This carriage carries the hot end and its own drive motor across a printing stage. From the nozzle's axis and the stage's underside, it runs along y on two 6 mm rails at x = -38 and -22, z = 54, in bushes that need 9 mm seats. The hot end has a groove mount, 16 mm over 12 x 6 mm, with the groove from z = 50.3 to 56.3; a separate cap closes the front half, from x = 0.15 forward. A NEMA 16 motor, 39 mm square and 32 mm long, has its face at x = -43, axis z = 80, shaft to the rear, where its pinion pushes with 14 N on a rack behind x = -49. A switch's lever meets the carriage at x = -45, y = -20, z = 79, and the end of the cable loom is tied to the carriage's top. The carriage moves 22.5 mm either way between walls at y = ±45, over a floor at z = 41; the heat sink reaches 45 °C, and two carriages are built a year.

Next to a warm heat sink and a motor, I choose ABS. The carriage is printed on its motor plate, with the slab rising from it.

The slab is 12 mm thick, from z = 48 to 60, so the motor fits just above it with 0.5 mm to spare and stands over the rails. That leaves 1.5 mm of plastic above and below each 9 mm bush seat. The layers cross the slab there, and a pressed bush would part them, so the seats are for glued bushes, turned to 8.95 mm.

The motor plate is 4 mm thick with countersunk holes, which keeps the screw heads clear of the rack, 2 mm behind it. Its edge at y = -20 works the switch.

At the front, a 32 mm wide neck holds half of the groove mount. It stops 0.15 mm short of the nozzle's axis, so the cap's two M3 screws clamp the hot end before the faces meet. An eye on top takes a cable tie.

The part in build123d (millimetres):

```python
"""X carriage."""

from collections import defaultdict, namedtuple
from build123d import *

X, Y, Z = Vector(1, 0, 0), Vector(0, 1, 0), Vector(0, 0, 1)
BOTH = (-1, 1)
BASE = (Align.CENTER, Align.CENTER, Align.MIN)
CUT = Mode.SUBTRACT
Bore = namedtuple("Bore", "mouth way d depth lead", defaults=[0])  # way points into the material; lead is the mouth's chamfer
LEAD_IN = 0.4
PRESS = 0.08  # for pressed bushes; the glued ones here are 0.05 smaller than their seats instead
M3_CLEAR = 3.4
M3_PILOT = 2.5
SINK_D = 6.72
Bush = namedtuple("Bush", "bore seat length flange_d flange_t oversize", defaults=[PRESS])
RAIL_D = 6
BUSH = Bush(RAIL_D + 0.03, 9, 10.5, 12, 1.5)
CARRIAGE_X = (-58, -14)
X_RAILS_X = (-38, -22)
X_RAIL_Z = 54
SLAB_Y, SLAB_Z, NECK_Y, MOTOR_PLATE_T, MOTOR_PLATE_Y = 18, (48, 60), 16, 4, 20
X_MOTOR_X, X_MOTOR_Z = -43, 80
TIE_EYE_D, TIE_EYE = 7, Vector(X_MOTOR_X, 0, X_MOTOR_Z + MOTOR_PLATE_Y + 1.5)  # holds the loom's end
CAP_GAP = 0.15
CAP_SCREW_Y = 11.5
CAP_SCREW_Z = 54.5
GROOVE_D, COLLAR_D, GROOVE_Z = 12, 16, (50.3, 56.3)  # groove mount, 16 over 12 x 6
MOTOR_HOLES = [(a * 15.5, b * 15.5) for a in BOTH for b in BOTH]
MOTOR_PILOT = 22
X_BUSH_SEATS = [Bore(Vector(x, s * SLAB_Y, X_RAIL_Z), Y * -s, BUSH.seat, SLAB_Y, LEAD_IN) for s in BOTH for x in X_RAILS_X]


def facing(at, way, side=None):
    """A place whose z points along way, and whose x along side."""
    return Plane(origin=Vector(at), z_dir=way, x_dir=side).location


def block(x, y, z, mode=Mode.ADD):
    """A box between two values of x, of y and of z; a single value stands for plus and minus that much."""
    spans = [sorted(span) if isinstance(span, tuple) else (-span, span) for span in (x, y, z)]
    with Locations(tuple(low for low, _ in spans)):
        Box(*(high - low for low, high in spans), align=Align.MIN, mode=mode)


def boss(starts, way, d, length, mode=Mode.ADD):
    with Locations(*[facing(start, way) for start in starts]):
        Cylinder(d / 2, length, align=BASE, mode=mode)


def bore(holes):
    sizes = defaultdict(list)
    for hole in holes:
        sizes[hole.d, hole.depth, hole.lead].append(facing(hole.mouth, hole.way))
    for (d, depth, lead), places in sizes.items():
        with Locations(*places):
            Cylinder(d / 2, depth, align=BASE, mode=CUT)
            if lead:
                Cone(d / 2 + lead, d / 2, lead, align=BASE, mode=CUT)


def countersunk(mouth, way, depth):
    """Seat of an ISO 10642 M3 head."""
    return Bore(Vector(mouth), way, M3_CLEAR, depth, (SINK_D - M3_CLEAR) / 2)


def groove_mount():
    """Seat of the hot end's groove mount, about the nozzle's axis."""
    boss([(0, 0, SLAB_Z[0])], Z, GROOVE_D, SLAB_Z[1] - SLAB_Z[0], CUT)
    boss([(0, 0, GROOVE_Z[1])], Z, COLLAR_D + 0.3, SLAB_Z[1] - GROOVE_Z[1], CUT)
    boss([(0, 0, SLAB_Z[0])], Z, COLLAR_D + 0.3, GROOVE_Z[0] + 0.2 - SLAB_Z[0], CUT)


plate = (X_MOTOR_X - MOTOR_PLATE_T, X_MOTOR_X)
with BuildPart() as carriage:
    block((plate[0], CARRIAGE_X[1]), SLAB_Y, SLAB_Z)
    block((CARRIAGE_X[1], -CAP_GAP), NECK_Y, SLAB_Z)
    block(plate, SLAB_Y, (SLAB_Z[1], X_MOTOR_Z))
    block(plate, MOTOR_PLATE_Y, (SLAB_Z[1] + 0.3, X_MOTOR_Z + MOTOR_PLATE_Y))
    fillet(carriage.edges().filter_by(Axis.X).group_by(Axis.Z)[-1], 2)
    boss([TIE_EYE], -X, TIE_EYE_D, MOTOR_PLATE_T)
    bore([Bore(Vector(X_MOTOR_X, 0, X_MOTOR_Z), -X, MOTOR_PILOT + 0.3, MOTOR_PLATE_T, LEAD_IN),
          Bore(TIE_EYE, -X, M3_CLEAR, MOTOR_PLATE_T)])
    bore([countersunk((plate[0], y, X_MOTOR_Z + z), X, MOTOR_PLATE_T) for y, z in MOTOR_HOLES])
    groove_mount()
    bore(X_BUSH_SEATS + [Bore(Vector(-CAP_GAP, s * CAP_SCREW_Y, CAP_SCREW_Z), -X, M3_PILOT, 11) for s in BOTH])

result = carriage.part
```
